- Gives a light two-wheel robot car its grip on tables and hard floors.
- Outside diameter 55 mm, which sets the car's speed.
- Datum: the wheel's middle plane. The hub is the same on both sides of it: a 38.4 mm seat from 3.6 to 6.2 mm, a 40.4 mm flange outside that, a 39.8 mm hump inside it and a 36.6 mm well in the middle.
- Each seat has four keys at 90°, 3 mm wide at the seat and 0.6 mm high.
- The tyre goes on by hand, without glue, and must not creep at 0.058 N·m.
- The chassis board's edge stands 9.2 mm to the car's side of the middle plane.
- Load: 1 to 2 N when driving, 50 N when a child presses on the car.
- Mass counts: the whole car has a 150 g limit.
- 40,000 a year.

Natural rubber gives grip and stretches over the flange. The bore is 38.1 mm and the flange 40.4 mm, a stretch of 6%. Once seated, each bead grips by 0.15 mm all round, and notches in it take the hub's keys.

The tyre is hollow between its beads. Filling that space would add about 5 g. The crown is 2.8 mm thick in the middle.

Each shoulder has 30 notches, 3.3 mm wide. The two rows are staggered by half a pitch, and a plain rib runs between them. The width is 14.4 mm, which leaves 2 mm to the board's edge.

It is pressed from a weighed charge between two tread plates that part on the centre rib. A loose core forms the hollow and the beads. The plates come away first, and the tyre is then stretched off the core in the open.

The part in FreeCAD (millimetres):

```python
"""Tyre."""

import FreeCAD as App
import Part
from FreeCAD import Vector

TYRE_R = 27.5
HUB_W = 7.2
FLANGE_R = 20.2
FLANGE_T = 1
SEAT_R = 19.2
BEAD_Z = 3.6
KEYS, KEY_W, KEY_H = 4, 2, 0.6  # ribs across the bead grooves
NOTCHES, NOTCH_W, NOTCH_START, NOTCH_DEEP, NOTCH_TURN = 30, 3.3, 1.1, 1.3, 2.5
SHOULDER_AT, BEAD_GRIP = (23.9, 6.7), 0.15

ORIGIN, X, Z = Vector(0, 0, 0), Vector(1, 0, 0), Vector(0, 0, 1)


def xz(*points):
    """Points of a section in the XZ plane."""
    return [Vector(x, 0, z) for x, z in points]


def bead_keys(z, height):
    """Low ribs across the rim's grooves, which keep the tyre from creeping."""
    r = SEAT_R - 0.3
    outline = [(r, -KEY_W), (r + KEY_H + 0.3, -KEY_W / 4), (r + KEY_H + 0.3, KEY_W / 4), (r, KEY_W), (r, -KEY_W)]
    key = Part.Face(Part.makePolygon([Vector(x, y, z) for x, y in outline])).extrude(Vector(0, 0, height))
    return [key.rotated(ORIGIN, Z, i * 360 / KEYS) for i in range(KEYS)]


def tyre_room():
    """Half the section of the hollow inside the tyre, from the bead to the crown."""
    return xz((SEAT_R + 1, BEAD_Z), (21.5, 4.8), (22.8, 4.2), (24.1, 2.3), (24.7, 0))


lip_z, bore, room = HUB_W - FLANGE_T, SEAT_R - BEAD_GRIP, tyre_room()

crown_points = xz((TYRE_R, 0), (TYRE_R - 0.8, 3.4), (TYRE_R - 2.2, 5.7), SHOULDER_AT)
crown = Part.BSplineCurve()
crown.interpolate(Points=crown_points, InitialTangent=Vector(0, 0, 1), FinalTangent=Vector(-1, 0, 0.4))
wall = Part.Arc(*xz(SHOULDER_AT, (22.2, HUB_W), (FLANGE_R, HUB_W - 0.2)))
bead = Part.makePolygon(
    xz((FLANGE_R, HUB_W - 0.2), (FLANGE_R, lip_z + 0.1), (bore, lip_z), (bore, BEAD_Z)) + [room[0]]
)
hollow = Part.BSplineCurve()
hollow.interpolate(Points=room, InitialTangent=Vector(1, 0, 1), FinalTangent=Vector(0, 0, -1))
middle = Part.LineSegment(room[-1], crown_points[0])

section = Part.Wire([crown.toShape(), wall.toShape(), *bead.Edges, hollow.toShape(), middle.toShape()])
half = Part.Face(section).revolve(ORIGIN, Z, 360)
half = half.cut(bead_keys(BEAD_Z - 0.3, lip_z - BEAD_Z + 0.6))

notch = Part.makeBox(6, NOTCH_W, HUB_W + 1, Vector(SHOULDER_AT[0] - 1, -NOTCH_W / 2, NOTCH_START))
notch = notch.makeFillet(0.9, [e for e in notch.Edges if abs(e.BoundBox.XLength - 6) < 0.01])

# its floor runs out at the shoulder
floor_points = xz(
    (TYRE_R - NOTCH_DEEP + 0.1, 0), (TYRE_R - NOTCH_DEEP - 0.8, 3.7), (SHOULDER_AT[0] - 0.2, HUB_W)
)
floor = Part.Arc(*floor_points)
outside = Part.makePolygon([floor_points[2], *xz((TYRE_R + 2, HUB_W), (TYRE_R + 2, 0)), floor_points[0]])
above_floor = Part.Face(Part.Wire([floor.toShape(), *outside.Edges]))
above_floor = above_floor.translated(Vector(0, -NOTCH_W, 0)).extrude(Vector(0, 2 * NOTCH_W, 0))
notch = notch.common(above_floor)

tyre = half.fuse(half.mirror(ORIGIN, Z))
tyre = tyre.cut([notch.rotated(ORIGIN, Z, NOTCH_TURN + i * 360 / NOTCHES) for i in range(NOTCHES)])
# the other shoulder, staggered
other = notch.rotated(ORIGIN, X, 180)
tyre = tyre.cut([other.rotated(ORIGIN, Z, NOTCH_TURN + (i + 0.5) * 360 / NOTCHES) for i in range(NOTCHES)])

result = tyre
Part.show(result)
```
